About 6 kg of electrical and air units are wired on a bench on this carrier, which then goes through a 258.5 mm wide door opening on to four M6 spacers, 220 mm apart across and 900 mm up, in a cabinet that stays dry. From its middle (across, up, in mm), units are held by M4 screws at: mounting rails (-95 and 65, at 45 and 285); terminals (-100 and -20, -355); signal terminals (-116 and -56, 410); inverter (-85 and -35, at -265 and -65); valve block (-40 and 84, 405); wire duct (100, at -365 and 275); cable clamp (-67 and -43, -420); earth (-100, -415). It must conduct to earth. Forty a year.

The carrier stays dry inside its cabinet, so stainless would be money spent for nothing. Galvanised sheet costs less, and its zinc gives the earth terminal a conducting surface without any paint to scrape off.

The plate is 250 mm wide, which passes the 258.5 mm opening with 4.25 mm on each side, and 930 mm high, which leaves 15 mm round the four fixing holes. Those are 6.6 mm for M6.

All nineteen unit holes are tapped M4 in the plate itself. Its 4 mm give nearly six turns of thread, so the wireman works from the front only and never needs a nut behind. The outermost thread, at 116 mm, is still 9 mm from the edge.

It is laser-cut in one piece, and drilled and tapped from one drawing. The corners have a 5 mm radius, so they don't catch on wires or hands as the loaded plate goes in.

CAD program (FreeCAD, mm):

```python
"""Backplate."""

import FreeCAD as App
import Part
from FreeCAD import Vector

SIDES = (-1, 1)
CLEAR = {4: 4.5, 5: 5.5, 6: 6.6, 8: 9}  # clearance holes
BACKPLATE = (250, 930, 4)
BACKPLATE_Z = 615
STANDOFF_GRID = (220, 900)
DIN_ZS = (660, 900)
DIN_Y = -15
DIN_SCREWS = 160
TERMINAL_AT, SIGNALS_AT, INVERTER_AT, VALVES_AT, DUCT_AT = (-60, 260), (-86, 1025), (-60, 450), (22, 1020), (100, 570)
UNIT_SCREWS = {TERMINAL_AT: (80, 0), SIGNALS_AT: (60, 0), INVERTER_AT: (50, 200), VALVES_AT: (124, 0), DUCT_AT: (0, 640)}
POWER_Y = -55
EARTH_AT = (-100, 200)
CORD_CLAMP_AT = (POWER_Y, 195)
CORD_CLAMP_SCREWS = 24


def grid(a, b):
    """The corners of a rectangle about the origin; two points if a side is 0."""
    return sorted({(s * a / 2, k * b / 2) for s in SIDES for k in SIDES})


def plate(length, width, t, radius, *holes):
    """A flat plate on z = 0 with round corners; holes are (d, places)."""
    part = Part.makeBox(length, width, t, Vector(-length / 2, -width / 2, 0))
    if radius:
        part = part.makeFillet(radius, [e for e in part.Edges if e.BoundBox.ZLength > t / 2])
    cutters = [Part.makeCylinder(d / 2, t + 2, Vector(x, y, -1)) for d, places in holes for x, y in places]
    return part.cut(cutters)


DIN_HOLES = [(DIN_Y + y, z) for z in DIN_ZS for y, _ in grid(DIN_SCREWS, 0)]
CORD_CLAMP_HOLES = [(CORD_CLAMP_AT[0] + y, CORD_CLAMP_AT[1]) for y, _ in grid(CORD_CLAMP_SCREWS, 0)]
UNIT_HOLES = {place: [(place[0] + y, place[1] + z) for y, z in grid(*span)] for place, span in UNIT_SCREWS.items()}

tapped = [*DIN_HOLES, *CORD_CLAMP_HOLES, *(p for holes in UNIT_HOLES.values() for p in holes), EARTH_AT]

result = plate(*BACKPLATE, 5, (CLEAR[6], grid(*STANDOFF_GRID)), (4, [(y, z - BACKPLATE_Z) for y, z in tapped]))
Part.show(result)
```
